This upright links the floor member of a robot vehicle to its cabinet and carries the pivot of a wheel rocker. Datum: vehicle centre on the floor, x left, y rearward.

- Stands on the floor member at z = 45; carries the cabinet floor at z = 204. Both have slots of 40.2 x 10.6 mm for its tabs: the floor member, 15 mm thick, at y = ±130, and the cabinet floor, 10 mm thick, at y = -40 and 160. Cross members close both ends at y = ±200.
- Outer face at x = 182. There a pivot pin bears at y = -120, z = 90, with a 70 mm flange, a 24.7 mm pilot 8 mm long and three M8 screws on a 54 mm circle, one straight up.
- The pin brings 1.4 kN upward and 70 N m; allow double over sills.
- A gearbox passes through within 45 mm of the point y = 0, z = 80, and moves 8 mm up and down.
- A scanner looks through the space ahead of y = -108 above z = 152: keep it free. A 3 mm lid lines this space: it lies on the upright at z = 149 and turns up between y = -108 and -105.
- Cable plugs need 40 x 28 mm openings near y = ±162, z = 121.
- 100 needed yearly.

A flat 10 mm plate of S235, laser-cut, does all of this. The pin's flange lies on the plate as rolled, so nothing needs machining after welding.

The M8 threads go right through. At double load the flange tips about its top edge, and the two lower screws share 140 N m over 48.5 mm, about 1.4 kN each. Ten millimetres of thread holds that easily. The 25 mm hole locates the pilot.

An arch 108 mm wide, with its top at z = 138, clears the moving gearbox. Its 20 mm corners keep stress down, and 66 mm of plate remains above it as a beam.

Ahead of y = -104 the plate stops at z = 149 to leave the scanner's view open; the lid lies on this edge, and its upturned wall stands 1 mm clear of the plate. Two tabs below and two above, each 40 mm long, set it in slots in its neighbours before welding. The cable openings are rectangles 44 mm high and 30 mm wide with 2 mm corners: slots of that size with round ends would pass a 28 mm wide plug only up to 24.8 mm tall, not 40. The front one is centred at y = -171, where it clears the pin's flange by 2.6 mm; at y = -162 the flange would cover 6 mm of its width near the foot.

The model, in CadQuery:

```python
"""Left web. Carries a rocker's pivot pin, whose flange lies on the plate as rolled: nothing on the welded chassis needs machining."""

import cadquery as cq

SKIRT = 3
GAP = 1
CLEARANCE = 30
FRONT_TOP = 152
SLOT_END = -108
LAMP_Y = 162
FLOOR_T = 15
WEB_T = 10
FLOOR_TOP = CLEARANCE + FLOOR_T
CABINET_FLOOR = 204
LID_Z = FRONT_TOP - SKIRT
WEB_X = 172
CROSS_Y = 200
TAB = 40
TAB_DEPTH = 8
WEB_FEET = (-130, 130)
WEB_HEADS = (-40, 160)
LEAD_SLOT = (44, 30)
LEAD_SLOT_Z = 121
FRONT_SLOT_Y = -171  # clear of the pivot pin's flange
WHEEL_R = 80
PIVOT_Y = -120
PIVOT_Z = 90
PIVOT_D = 25
PIVOT_CIRCLE = 54
PIVOT_SCREW_D = 8
DRIVE_WINDOW = 54


def plate_plane(y=0, z=0):
    """The web's inner face, with its origin at (y, z)."""
    return cq.Workplane("YZ", origin=(WEB_X, y, z))


arch = WHEEL_R + DRIVE_WINDOW + 4
step_y = SLOT_END + SKIRT + GAP

web = (
    plate_plane()
    .polyline([
        (-CROSS_Y, FLOOR_TOP), (-DRIVE_WINDOW, FLOOR_TOP), (-DRIVE_WINDOW, arch), (DRIVE_WINDOW, arch), (DRIVE_WINDOW, FLOOR_TOP),
        (CROSS_Y, FLOOR_TOP), (CROSS_Y, CABINET_FLOOR), (step_y, CABINET_FLOOR), (step_y, LID_Z), (-CROSS_Y, LID_Z),
    ])
    .close()
    .extrude(WEB_T)
)
web = web.edges("|X").edges(
    cq.selectors.BoxSelector((WEB_X - 1, -DRIVE_WINDOW - 1, arch - 1), (WEB_X + WEB_T + 1, DRIVE_WINDOW + 1, arch + 1))
).fillet(20)
web = web.edges("|X").edges(cq.selectors.NearestToPointSelector((WEB_X + WEB_T / 2, step_y, LID_Z))).fillet(2)

# They place a plate in the next one, and are welded into its slots.
tabs = (
    plate_plane()
    .pushPoints([(y, FLOOR_TOP - TAB_DEPTH / 2) for y in WEB_FEET] + [(y, CABINET_FLOOR + TAB_DEPTH / 2) for y in WEB_HEADS])
    .rect(TAB, TAB_DEPTH)
    .extrude(WEB_T)
)
web = web.union(tabs)

# leads of the base's buttons, with their plugs
lead_slots = (
    plate_plane()
    .pushPoints([(FRONT_SLOT_Y, LEAD_SLOT_Z), (LAMP_Y, LEAD_SLOT_Z)])
    .rect(LEAD_SLOT[1], LEAD_SLOT[0])
    .extrude(WEB_T)
    .edges("|X")
    .fillet(2)
)
web = web.cut(lead_slots)

pivot_hole = plate_plane(PIVOT_Y, PIVOT_Z).circle(PIVOT_D / 2).extrude(WEB_T)
pivot_screws = (
    plate_plane(PIVOT_Y, PIVOT_Z)
    .polarArray(PIVOT_CIRCLE / 2, 90, 360, 3)
    .circle(PIVOT_SCREW_D / 2)
    .extrude(WEB_T)
)
web = web.cut(pivot_hole).cut(pivot_screws)

result = web
```
